This is the horizontal arm of a pallet wrapper, turning at 15 rpm under an overhead bearing. From the turning axis, a 102 mm neck sits on top at 0, with cables coming down its middle and four welded ribs that reach 132 mm from the axis, two ahead and two behind. A mast hangs from a 250 mm long flange centred at 1,350 mm. A chain drive sits on a 12 mm pad welded to one side at 1,352.5 mm; its 90 mm spigot ends in the pad, and its 81 mm sprocket goes on into the arm. Its two chain runs drop through the underside 38.6 mm either way. Cables leave both sides at 1,130 mm. A counterweight with four M12 threads, 130 mm apart along the arm and 80 mm in height, is centred 975 mm behind the axis and goes inside. About 170 kg hangs at 1,390 mm. Sixty a year.

The hanging mass bends the arm by 170 × 9.81 × 1.39 = 2.3 kN·m at the neck. A closed section resists that and the twist of an off-centre load, and leaves room inside for sprocket, cables and counterweight. I use S235 hollow section, 140 mm high, 120 mm wide and 4 mm thick, sawn to 2,565 mm, drilled, then welded and painted.

The weakest cross-section is at the 50 mm cable hole in the top wall at the axis. With about 61,000 mm³ of section modulus left, the stress is 38 MPa. The neck's weld is nearer its limit, for there the 4 mm wall bends locally. By the yield-line formula for welded hollow sections it takes about 3.4 kN·m without the ribs, 1.5 times the load, and the ribs add to that.

The tube runs from 1,095 mm behind the axis to 1,470 mm ahead, so the counterweight lies inside it and the mast flange is backed over all but the last 5 mm of its length. The drive's side has a 90 mm hole that lets the sprocket in with about 4.5 mm to spare all round, the underside two 30 mm holes for the chain, and both sides a 36 mm hole for grommeted cables. Four 13.5 mm holes in one wall take the counterweight's bolts.

The model, in build123d:

```python
"""Boom."""

import math
from collections import namedtuple
from functools import cache
from types import SimpleNamespace
from build123d import *

def polar(radius, angle):
    return Vector(radius, 0).rotate(Axis.Z, angle)


def corners(wide, deep, x=0, y=0):
    return [(x + a * wide / 2, y + b * deep / 2) for a in SIDES for b in SIDES]


def pitch_radius(chain, teeth):
    return chain.pitch / 2 / math.sin(math.pi / teeth)


@cache
def chain_run(chain, teeth, other, links, phase=90):
    """A closed chain round a sprocket at the origin, with a tooth gap at phase, and another on +x: their distance, the pins, the other's phase."""
    r1, r2, centres = pitch_radius(chain, teeth), pitch_radius(chain, other), links * chain.pitch / 2
    for _ in range(30):
        lean = math.asin((r1 - r2) / centres)
        wrap = other * (0.5 - lean / math.pi)
        run = (links - wrap - teeth * (0.5 + lean / math.pi)) / 2
        centres = run * chain.pitch / math.cos(lean)
    top, far = 90 - math.degrees(lean), Vector(centres, 0)
    first, pins = (top - phase) * teeth / 360 % 1, []
    for s in (first + k for k in range(links)):
        if s < run:
            pins.append(polar(r1, top) + polar(s * chain.pitch, top - 90))
        elif s < run + wrap:
            pins.append(far + polar(r2, top - (s - run) * 360 / other))
        elif s < 2 * run + wrap:
            pins.append(far + polar(r2, -top) + polar((s - run - wrap) * chain.pitch, -top - 90))
        else:
            pins.append(polar(r1, -top - (s - 2 * run - wrap) * 360 / teeth))
    return SimpleNamespace(chain=chain, radii=(r1, r2), top=top, centres=centres, pins=pins, phase=top - (first - run) % 1 * 360 / other)


RIGHT = Vector(1, 0, 0)
BACK = Vector(0, 1, 0)
LEFT = -RIGHT
FRONT = -BACK
SIDES = (-1, 1)
CLEAR = {4: 4.5, 5: 5.5, 6: 6.6, 8: 9, 10: 11, 12: 13.5, 14: 15.5}  # ISO 273 medium
Chain = namedtuple("Chain", "pitch roller inner wide high tooth hub_long")  # ISO 606
CHAIN_08B = Chain(12.7, 8.51, 7.75, 17, 11.8, 7.2, 28)
ANCHORED_08B = CHAIN_08B._replace(wide=11.3)  # a chain that carries a slide is drawn by its inner links
Worm = namedtuple("Worm", "centres reach half flange circle spigot bolt shaft motor_d motor_long")
WORM_50 = Worm(50, 90, 43, 136, 115, 90, 8, 25, 138, 215)
CABLE_HOLE = 50
BOOM_TUBE = (140, 120, 4)
BOOM_TAIL = -1095
BOOM_HEAD = 1470
BOOM_SIDE = BOOM_TUBE[1] / 2
WEIGHT_X = -975
WEIGHT_BOLTS = corners(130, 80)
LIFT_TEETH = 19
LIFT_X = 1352.5
LIFT_RUN = chain_run(ANCHORED_08B, LIFT_TEETH, LIFT_TEETH, 426)
BOOM_CABLE_X = 1130
ARM_CABLE_HOLE = 36


def drill_all(holes):
    if holes:
        add([Solid.make_cylinder(d / 2, deep, Plane(start, z_dir=way)) for start, way, d, deep in holes], mode=Mode.SUBTRACT)


def box_tube(section, long, mitres=(0, 0), holes=()):
    """Hollow section along z, long on its axis. A mitre leans an end by its angle as x grows. Holes: start, way, d, depth."""
    wide, high, wall = section
    low, top = (math.tan(math.radians(m)) * (wide / 2 + 0.5) for m in mitres)
    with BuildPart() as tube:
        with BuildSketch(Plane.XY.offset(-wide)):
            RectangleRounded(wide, high, 2 * wall)
            RectangleRounded(wide - 2 * wall, high - 2 * wall, wall, mode=Mode.SUBTRACT)
        extrude(amount=long + 2 * wide)
        with BuildSketch(Plane.XZ):
            edge = wide / 2 + 0.5
            Polygon((-edge, -low), (edge, low), (edge, long + top), (-edge, long - top), align=None)
        extrude(amount=high, both=True, mode=Mode.INTERSECT)
        drill_all(holes)
    return tube.part


@cache
def make_boom():
    """Its own z runs out along the arm from the tail end, 1,095 mm behind the turning axis; x is up, and y is the side of the chain drive."""
    high = BOOM_TUBE[0] / 2
    holes = [((high, 0, -BOOM_TAIL), LEFT, CABLE_HOLE, 10), ((0, BOOM_SIDE, LIFT_X - BOOM_TAIL), FRONT, WORM_50.spigot, 10)]
    holes += [((-high, 0, LIFT_X + s * LIFT_RUN.radii[0] - BOOM_TAIL), RIGHT, 30, 10) for s in SIDES]
    holes += [((0, BOOM_SIDE, BOOM_CABLE_X - BOOM_TAIL), FRONT, ARM_CABLE_HOLE, BOOM_TUBE[1])]
    holes += [((z, BOOM_SIDE, WEIGHT_X + x - BOOM_TAIL), FRONT, CLEAR[12], 10) for x, z in WEIGHT_BOLTS]
    return box_tube(BOOM_TUBE, BOOM_HEAD - BOOM_TAIL, holes=holes)


result = make_boom()
```
